Please design the shaft of a 3,000 rpm traction motor. It drives a planetary sun at the front and carries a brake hub and an encoder magnet at the back. Peak torque is 2.54 N m, reversing; the brake holds 2 N m.

Stations from the sun's front face, toward the brake:
- Sun, bore 6, keyway for a 2 mm key, to be bonded too: 0 to 16
- Loose second sun on a plain bush, bore 8: 20.5 to 32.5
- Bronze thrust washer, bore 8.1: 37 to 38, pushed against the shaft
- Rubber shaft seal for 12 mm: 39.5 to 46.5, slid on from the front
- Bearing 6001, bore 12: 49.25 to 57.25
- Rotor, bore 20, to be bonded: 61.75 to 100.75
- Bearing 6001: 102.25 to 110.25
- Brake hub, bore 10, keyway for a 3 mm key: 113.25 to 127.25
- Magnet holder, spigot 6 × 2, shoulder at 142.75

Grease in front of the seal, dry behind. 600 a year.

Everything slides on from one end or the other, so the diameters climb to a collar and fall again: 6, 8, 12, 15 and 24 mm from the front, then 20, 15, 12 and 10. The 24 mm collar stops the rotor, which comes from the back. The 15 mm steps stop the bearings.

The 6 mm end is the weakest. Counted as only 4.8 mm round because of its keyway, it sees 16 × 2,540 / (π × 4.8³) = 117 MPa at peak. Quenched and tempered 42CrMo4 takes that in reversal, and it can be induction-hardened where the seal rubs.

The shaft is turned from both ends. Seal track, journals and sun seat are then ground in one holding, so the sun runs true to the bearings. That takes a centre at each end, as the slender sun seat would bend away from the wheel if only the back were held. So the front end and the floor of the magnet holder's pocket each have a 60° centre hole, 2 mm wide at its mouth, with a 1 mm pilot bore that keeps the centre's tip free. The pocket's mouth can't serve instead, because its chamfer is 90° and a 60° centre would bear only on an edge. Where the centre enters the pocket it is 2 + 2 × 2.5 × tan 30° = 4.9 mm wide, so it clears the 6.05 mm bore. The bearing seats are 0.006 mm over size for a light press. A 25° lead-in from 10.2 mm spares the seal's lip. Circlip grooves secure sun and brake hub, and a 2.5 mm deep pocket takes the magnet holder.

The part in CadQuery (millimetres):

```python
"""Traction shaft, along z from its front end, which lies 2.75 mm ahead of the sun's front face.

X_ sizes are stations counted from the drive wheel's steering axis, 77.25 mm behind that face.
"""

from math import radians, tan
import cadquery as cq


class Turned:
    """A stepped round piece. Each step is (diameter, station where it ends); the piece's z = 0 is at start."""

    def __init__(self, start, outside, inside=(), edge=0.5, taper=()):
        self.start = start
        self.outside = outside
        self.inside = inside
        self.edge = edge  # lead-in chamfer on every outer corner
        self.taper = taper  # a seal's lead-in, in place of one such chamfer: side (1 outside, -1 bore), station, diameter there, angle


PILOT = 0.04  # play of a pilot or a plain journal, off the shaft
JOURNAL = 0.006  # a turning shaft is ground to k5 under its bearings
SLIP = 0.03  # off a shaft whose hub is slid on and bonded
BOND = 0.05  # glue gap
KEY_GRIP = 0.02  # a shaft's keyway is P9
B6001 = (12, 28, 8)
BUSH = (8, 10, 12)  # ISO 3547; sold oversize for a press fit but drawn at the size of its seat
THRUST_WASHER = (8.1, 15, 1)
SEAL_TRACK_TAPER = (10.2, 25)
MAGNET = (6, 2.5)
CIRCLIP_10 = (9.6, 1, 1.8, 3.3, 2.4)
CIRCLIP_6 = (5.7, 0.7, 1.3, 2.7, 1.5)
CLIP_PLAY = 0.1
END_PLAY = 0.25
X_FIXED_CARRIER, X_FLOATING_CARRIER = -40, -61
INPUT_BORE = 6
INPUT_SUN_L = 16
X_INPUT_SUN = X_FLOATING_CARRIER - END_PLAY - INPUT_SUN_L
X_SUN_END = X_FIXED_CARRIER - 2 * END_PLAY
X_THRUST_WASHER = X_SUN_END + END_PLAY
X_SEAL_TRACK = X_THRUST_WASHER + THRUST_WASHER[2]
SUN_KEY = (2, 14, 1.2, 1)
BRAKE_KEY = (3, 10, 1.8, 1.4)
TRACTION_MOTOR = (76, 44, 20, 35)  # stator outside and bore, rotor bore, stack
WINDING = 5
ROTOR_OVERHANG = 2
END_GAP = 1.5
X_MOTOR_ROOM = -20
X_BRAKE = 36
X_STATOR = X_MOTOR_ROOM + END_GAP + WINDING
X_STATOR_END = X_STATOR + TRACTION_MOTOR[3]
X_ROTOR = X_STATOR - ROTOR_OVERHANG
X_ROTOR_END = X_STATOR_END + ROTOR_OVERHANG
X_REAR_BEARING = X_ROTOR_END + END_GAP
BRAKE_BORE = 10
BRAKE_HUB = 14
X_SHAFT_END = 65.5
SHAFT_POCKET = 2.5
CENTRE_HOLE = (2, 1, 2.2)  # for grinding between centres: mouth, pilot bore, full depth
TRACTION_SHAFT = Turned(-80, [(INPUT_BORE - SLIP, X_INPUT_SUN + INPUT_SUN_L), (BUSH[0] - PILOT, X_SEAL_TRACK),
                              (B6001[0] + JOURNAL, X_MOTOR_ROOM), (15, X_ROTOR - 3), (24, X_ROTOR), (TRACTION_MOTOR[2] - SLIP, X_ROTOR_END),
                              (15, X_REAR_BEARING), (B6001[0] + JOURNAL, X_BRAKE), (BRAKE_BORE - 0.01, X_SHAFT_END)],
                        [(0, X_SHAFT_END - SHAFT_POCKET), (MAGNET[0] + BOND, X_SHAFT_END)], 0.3, taper=(1, X_SEAL_TRACK, *SEAL_TRACK_TAPER))
X_SUN_KEY, X_BRAKE_KEY = X_INPUT_SUN + INPUT_SUN_L / 2, X_BRAKE + BRAKE_HUB / 2


def step_points(piece, side):
    """(radius, z) along the outside (side 1) or the bore (side -1), with the outer corners chamfered."""
    steps = (piece.outside if side > 0 else piece.inside) or [(0, piece.outside[-1][1])]
    points, low = [], 0
    for k, (d, end) in enumerate(steps):
        r, high = d / 2, end - piece.start
        rises = [side * (r - steps[n][0] / 2) if 0 <= n < len(steps) else r for n in (k - 1, k + 1)]
        first, last = [min(piece.edge, rise / 2.5) if r and rise > 0.2 else 0 for rise in rises]
        run = first
        if piece.taper[:2] == (side, piece.start + low):
            first = abs(r - piece.taper[2] / 2)
            run = first / tan(radians(piece.taper[3]))
        points += [(r - side * first, low), (r, low + run)] if first else [(r, low)]
        points += [(r, high - last), (r - side * last, high)] if last else [(r, high)]
        low = high
    return points


def revolved(points):
    """A half section of (radius, z) points, turned about z."""
    return cq.Workplane("XZ").polyline(points).close().revolve(360, (0, 0, 0), (0, 1, 0))


def groove(bottom_d, low, width):
    return revolved([(bottom_d / 2, low), (bottom_d / 2 + 3, low), (bottom_d / 2 + 3, low + width), (bottom_d / 2, low + width)])


def shaft_keyway(key, shaft_d, z):
    """Round-ended, along z."""
    return (
        cq.Workplane("YZ", origin=(shaft_d / 2 - key[2], 0, z))
        .slot2D(key[1] - KEY_GRIP, key[0] - KEY_GRIP, 90)
        .extrude(2 * key[0])
    )


def centre_hole(z, way):
    """A 60 degree seat and its pilot bore, from a face at z; way is 1 upward, -1 downward."""
    mouth, pilot, deep = CENTRE_HOLE
    seat = (mouth - pilot) / 2 / tan(radians(30))
    return revolved([(0, z), (mouth / 2, z), (pilot / 2, z + way * seat), (pilot / 2, z + way * deep), (0, z + way * deep)])


SUN_CLIP_GROOVE = (CIRCLIP_6[0], X_INPUT_SUN - CIRCLIP_6[1] - CLIP_PLAY - TRACTION_SHAFT.start, CIRCLIP_6[1] + CLIP_PLAY)
BRAKE_CLIP_GROOVE = (CIRCLIP_10[0], X_BRAKE + BRAKE_HUB - TRACTION_SHAFT.start, CIRCLIP_10[1] + CLIP_PLAY)

shaft = (
    revolved(step_points(TRACTION_SHAFT, 1) + step_points(TRACTION_SHAFT, -1)[::-1])
    .cut(groove(*SUN_CLIP_GROOVE))
    .cut(groove(*BRAKE_CLIP_GROOVE))
    .cut(shaft_keyway(SUN_KEY, INPUT_BORE, X_SUN_KEY - TRACTION_SHAFT.start))
    .cut(shaft_keyway(BRAKE_KEY, BRAKE_BORE, X_BRAKE_KEY - TRACTION_SHAFT.start))
    .cut(centre_hole(0, 1))
    .cut(centre_hole(X_SHAFT_END - SHAFT_POCKET - TRACTION_SHAFT.start, -1))  # in the pocket's floor
)

result = shaft
```
